A compressor's motor sits in a welded steel capsule. The earth core of its cable ends on the capsule's outside, within a terminal box, and needs a sound contact there.

- Base: the capsule's mild steel shell, 190 mm outside and 6 mm thick. It holds helium at up to 2.8 MPa and must not be drilled. It is painted.
- Contact: a ring terminal, 9 mm across and 1 mm thick, held by an M4 × 6 screw on a 0.9 mm spring washer.
- The earth core is 6 mm² copper.
- Room: 11 mm round the axis, and 28 mm from shell to lid.
- The shell vibrates and may reach 110 °C.
- Make 1,200 a year.

The shell may not be drilled, so the thread needs metal of its own. I weld on a round boss of S235, which joins well to the mild steel shell. It is turned and tapped M4 right through on the bar, and its top stays bare when the capsule is painted.

The height is 7 mm. The screw reaches 6 − 1 − 0.9 = 4.1 mm into it, almost six threads, and stops 2.9 mm short of the shell. The height also lifts the terminal above weld and paint.

The 14 mm diameter gives the 9 mm ring a full seat with 2 mm to spare all round. Its section is 141 mm² of steel. As steel conducts about an eighth as well as copper, that equals some 18 mm² of copper, well over the core's 6 mm². The top edge has a 0.5 mm chamfer.

The model, in FreeCAD:

```python
"""Earth boss. Welded on the shell, and left bare for the motor cable's earth lug."""

import FreeCAD as App
import Part
from FreeCAD import Vector

LEAD = 0.5  # chamfer of the top edge
EARTH_BOSS_D = 14
EARTH_BOSS_HIGH = 7

boss = Part.makeCylinder(EARTH_BOSS_D / 2, EARTH_BOSS_HIGH - LEAD)
chamfer = Part.makeCone(EARTH_BOSS_D / 2, EARTH_BOSS_D / 2 - LEAD, LEAD, Vector(0, 0, EARTH_BOSS_HIGH - LEAD))
bore = Part.makeCylinder(4 / 2, EARTH_BOSS_HIGH)

result = boss.fuse(chamfer).cut(bore).removeSplitter()
Part.show(result)
```
